- The floor plate of a six-legged motion platform: it ties six leg joints together and bolts to a bench or van plate. 30 a year.
- Datum: its centre and the 0° line.
- Six round joint feet, 60 mm across, stand on top at radius 355 mm, at 24°, 36°, 144°, 156°, 264° and 276°.
- Each foot's sole has six M5 threads on a 48 mm circle, at 30° and every 60° from the tangent, and two 4 mm dowels on that circle, on the tangent. The dowels stand 5 mm out.
- The bench has twelve clearance holes for M6 on a 720 mm circle, from 15° in steps of 30°. Its screws come from below, and the ring lies flat on it.
- Each leg pushes or pulls up to 1.07 kN, at about 56° to the floor when parked.
- Cables and plugs lie in the middle: keep 500 mm open.
- At most 900 mm across and 10 kg.

Under 10 kg, steel would be below 5 mm thick, too thin to sink the screw heads, so the ring is 6061-T6 plate: a laser-cut blank, milled from both faces, then reamed and tapped. At 800 outside, 552 inside and 12 thick it weighs 0.785 × (800² − 552²) × 12 × 2.7e-6 = 8.5 kg before drilling. The feet reach radius 385, which leaves a 15 mm rim.

Screws for the feet come from below. Each M5 hole keeps 4.5 mm of plate under the head, and the 9.5 mm counterbore is 7.5 deep, so a 5 mm head lies 2.5 mm below the face and the ring still sits flat. Reamed 4 mm dowel holes, 5.5 deep with a lead-in, place each foot and take its side load.

The twelve M6 anchor threads are blind and 8 mm deep, so the top stays closed to dust. The bench stiffens the ring once it's bolted down, and it needs no ribs.

The model, in FreeCAD:

```python
"""Base ring."""

import math
import FreeCAD as App
import Part
from FreeCAD import Vector

BASE_D, BASE_BORE, BASE_T = 800, 552, 12
PLATE_EDGE = 0.5
FOOT_R, FOOT_SPREAD = 355, 6  # circle of the lower joints, and each one's angle from the middle of its pair
FRONT_PAIR = -90
ANCHOR_CIRCLE, ANCHOR_COUNT, ANCHOR_THREAD, ANCHOR_DEPTH = 720, 12, 6, 8  # blind, in the ring's underside: it is bolted to its bench or vehicle for a run
PITCH = {2: 0.4, 3: 0.5, 4: 0.7, 5: 0.8, 6: 1}
CLEAR = {3: 3.4, 4: 4.5, 5: 5.5}
FORK_CIRCLE, FORK_SCREWS, FORK_THREAD = 48, 6, 5
FORK_GRIP = 4.5
FORK_CBORE = 9.5
DOWEL_D = 4
DOWEL_HOLE = 5.5
DOWEL_LEAD = 0.8
FOOT_ANGLES = [FRONT_PAIR + 120 * pair + side * FOOT_SPREAD for pair in range(3) for side in (-1, 1)]
FORK_HOLES = [30 + 360 / FORK_SCREWS * k for k in range(FORK_SCREWS)]


def polar(radius, angle, z=0.0):
    return Vector(radius * math.cos(math.radians(angle)), radius * math.sin(math.radians(angle)), z)


def circle_of(diameter, angles, z=0.0):
    return [polar(diameter / 2, angle, z) for angle in angles]


ANCHOR_HOLES = [360 / ANCHOR_COUNT * (k + 0.5) for k in range(ANCHOR_COUNT)]
FOOT_SEATS = [(polar(FOOT_R, angle), angle + 90) for angle in FOOT_ANGLES]  # a foot's middle, and the direction of the tangent there


def hole_cutter(outside):
    """A hole's cutter, stacked up from the (diameter, z) points of its outline."""
    pieces = []
    for (d1, z1), (d2, z2) in zip(outside, outside[1:]):
        if z1 == z2:
            continue
        if d1 == d2:
            pieces.append(Part.makeCylinder(d1 / 2, z2 - z1, Vector(0, 0, z1)))
        else:
            pieces.append(Part.makeCone(d1 / 2, d2 / 2, z2 - z1, Vector(0, 0, z1)))
    return pieces[0].multiFuse(pieces[1:]).removeSplitter()


def blind_hole(thread, depth):
    """A tapped hole under its mouth: the thread, the core hole past it, and the drill's point."""
    core, drilled = thread - PITCH[thread], depth + 1.5 * PITCH[thread]
    return hole_cutter([(0, -drilled - core / 2 / math.tan(math.radians(70))), (core, -drilled), (core, -depth), (thread, -depth), (thread, 0)])


def dowel_hole():
    core, drilled = DOWEL_D - 0.2, DOWEL_HOLE + 1
    return hole_cutter([(0, -drilled - core / 2 / math.tan(math.radians(70))), (core, -drilled), (core, -DOWEL_HOLE), (DOWEL_D, -DOWEL_HOLE), (DOWEL_D, -DOWEL_LEAD), (DOWEL_D + 2 * DOWEL_LEAD, 0)])


def bore(solid, cutter, spots, flip=False):
    """Cuts the hole of that cutter at each spot."""
    turn = App.Rotation(Vector(1, 0, 0), 180 if flip else 0)
    return solid.cut([cutter.transformed(App.Placement(spot, turn).toMatrix()) for spot in spots])


def seat_holes(seats, angles):
    return [middle + polar(FORK_CIRCLE / 2, turn + angle) for middle, turn in seats for angle in angles]


def fork_screw_hole(thickness):
    return hole_cutter([(CLEAR[FORK_THREAD], -thickness), (CLEAR[FORK_THREAD], FORK_GRIP - thickness), (FORK_CBORE, FORK_GRIP - thickness), (FORK_CBORE, 0)])


ring = Part.makeCylinder(BASE_D / 2, BASE_T).cut(Part.makeCylinder(BASE_BORE / 2, BASE_T))
ring = ring.makeChamfer(PLATE_EDGE, [e for e in ring.Edges if isinstance(e.Curve, Part.Circle)])
ring = bore(ring, fork_screw_hole(BASE_T), seat_holes(FOOT_SEATS, FORK_HOLES), flip=True)  # from below
ring = bore(ring, dowel_hole(), [spot + Vector(0, 0, BASE_T) for spot in seat_holes(FOOT_SEATS, (0, 180))])
ring = bore(ring, blind_hole(ANCHOR_THREAD, ANCHOR_DEPTH), circle_of(ANCHOR_CIRCLE, ANCHOR_HOLES), flip=True)

result = ring.removeSplitter()
Part.show(result)
```
